Please design the nozzle of a small nitrogen venturi that empties a purge header of silane, ammonia or inert gas into a scrubber line. It should use about 70 standard L/min of nitrogen at 5.5 bar gauge.

Datum: where the suction port's axis crosses the venturi's axis; plus is downstream. The venturi body is 20 mm outside. Its end face is at -12, with a 12 mm bore from there to -6. A 9 mm suction chamber follows to +3, then narrows to a 2.6 mm throat that begins at +4.15. The suction port, 4.6 mm bore, enters the chamber at 0 and must stay open. Nitrogen arrives on the axis through a 6.35 x 0.9 mm tube that ends at -18.

Nothing moves. Allow for 10 bar inside if the vent is blocked. Joints must leak less than 1 × 10⁻⁹ mbar·L/s of helium, and wetted surfaces must suit high-purity gas. Quantity: 300 a year.

Flow sets the orifice. Nitrogen at sonic speed passes about 11 standard L/min per mm² and bar absolute, so 1.2 mm gives 1.13 × 6.5 × 11 × 0.85 = 69 L/min, taking 0.85 for losses.

Aim comes next. The tip ends at +3.4, 0.75 mm before the throat. The throat's edge is 0.7 mm outside the orifice's, so the jet could spread at over 40° to its axis and still land inside. The orifice is drilled in the same setting as the nose.

The nose is 6 mm across, which leaves a 1.5 mm ring round it in the chamber. It then tapers to 2.4 mm, so gas from the suction port can reach the tip.

An 11.95 mm spigot centres the jet in the body. It is 5.8 mm long in a 6 mm deep bore, so the 16 mm shoulder seats first and fixes the tip's position. That shoulder is welded to the body's face, and the tube into a 2 mm deep socket, because a seal ring would be a leak path. The jet is turned from 316L bar and electropolished.

The part in OpenSCAD (millimetres):

```openscad
// Venturi jet.

$fn = 96;

FEED_SOCKET = 6.4;
SOCKET = 2;
WAY_D = 3;
STEM_PLAY = 0.05;
VENTURI_HALF = 12;
// 70 standard L/min of nitrogen at 5.5 bar
JET_BORE = 1.2;
JET_FROM = -2;
JET_TIP = 3.4;  // so near the throat that the spreading jet lands inside it; it draws down to an estimated 0.25 bar absolute
JET_D = 16;
JET_BACK = -20;
JET_SPIGOT = 12;
JET_SHOULDER = -6;
JET_NOSE_D = 6;
DRILL_POINT = 0.18;  // of a 140 degree drill, in diameters

// Half section about z: up the outside, then down the bore.
module jet() {
    rotate_extrude()
        polygon([
            // outside
            [JET_D / 2, JET_BACK],
            [JET_D / 2, -VENTURI_HALF],
            [(JET_SPIGOT - STEM_PLAY) / 2, -VENTURI_HALF],
            [(JET_SPIGOT - STEM_PLAY) / 2, JET_SHOULDER - 0.2],
            [JET_NOSE_D / 2, JET_SHOULDER - 0.2],
            [JET_NOSE_D / 2, JET_FROM + 1],
            [JET_BORE, JET_TIP],
            // bore
            [JET_BORE / 2, JET_TIP],
            [JET_BORE / 2, JET_FROM + DRILL_POINT * (WAY_D - JET_BORE)],
            [WAY_D / 2, JET_FROM],
            [WAY_D / 2, JET_BACK + SOCKET],
            [FEED_SOCKET / 2, JET_BACK + SOCKET],
            [FEED_SOCKET / 2, JET_BACK]
        ]);
}

jet();
```
